- Covers an opening in a drone's upper frame plate and carries the flight controller on soft dampers. Datum: the centre of the opening.
- The opening is 72 mm square. The plate is 2 mm thick, with M3 nuts 1.5 mm high beneath it on an 80 mm square.
- Four pillars with 6 mm long M3 studs clamp the cover to the plate.
- Four damper balls stand on it at 58 x 50 mm. Their 5 mm necks fit a 2 mm sheet, and their 7 mm barbs stick out 1.5 mm below.
- Lead grommets with 16 mm flanges lie 54 mm from the centre, in the middle of each side.
- Controller and tray weigh about 60 g; a hard landing gives 13 g.
- Air from a power board below should rise through it.
- 100 a year.

The load is only about 8 N in a hard landing, so a routed sheet of phenolic laminate is enough and lighter than metal.

Its thickness is 2 mm, which suits the dampers' necks. The studs also need it: cover, plate and nut add up to 5.5 mm of their 6 mm.

At 90 mm square it overlaps the opening by 9 mm on each side and stays 1 mm clear of the grommets' flanges. The corners are rounded to 5 mm, concentric with the 3.4 mm stud holes.

The damper holes are 5 mm. Their barbs reach at most 32.5 mm from the middle, inside the opening's 36 mm, so they hang free and the sheet lies flat on the plate.

A 32 mm hole in the centre lets warm air up. It stays almost 20 mm away from the damper holes.

CAD program (FreeCAD, mm):

```python
"""Hatch."""

import FreeCAD as App
import Part
from FreeCAD import Vector

SHEET = 2
M3_CLEAR = 3.4
MIDDLE_WINDOW = 32
HATCH = 90
DAMPER_NECK = 5
FC_DAMPERS = (58, 50)
DECK_POSTS = (80, 80)


def corners(width, length, y=0):
    return [(i * width / 2, y + j * length / 2) for i in (-1, 1) for j in (-1, 1)]


plate = Part.makeBox(HATCH, HATCH, SHEET, Vector(-HATCH / 2, -HATCH / 2, 0))
upright = [
    e for e in plate.Edges
    if e.BoundBox.ZLength > SHEET / 2
]
plate = plate.makeFillet((HATCH - DECK_POSTS[0]) / 2, upright)

holes = [Part.makeCylinder(M3_CLEAR / 2, SHEET, Vector(x, y, 0)) for x, y in corners(*DECK_POSTS)]
holes += [Part.makeCylinder(DAMPER_NECK / 2, SHEET, Vector(x, y, 0)) for x, y in corners(*FC_DAMPERS)]
holes.append(Part.makeCylinder(MIDDLE_WINDOW / 2, SHEET))

result = plate.cut(holes)
Part.show(result)
```
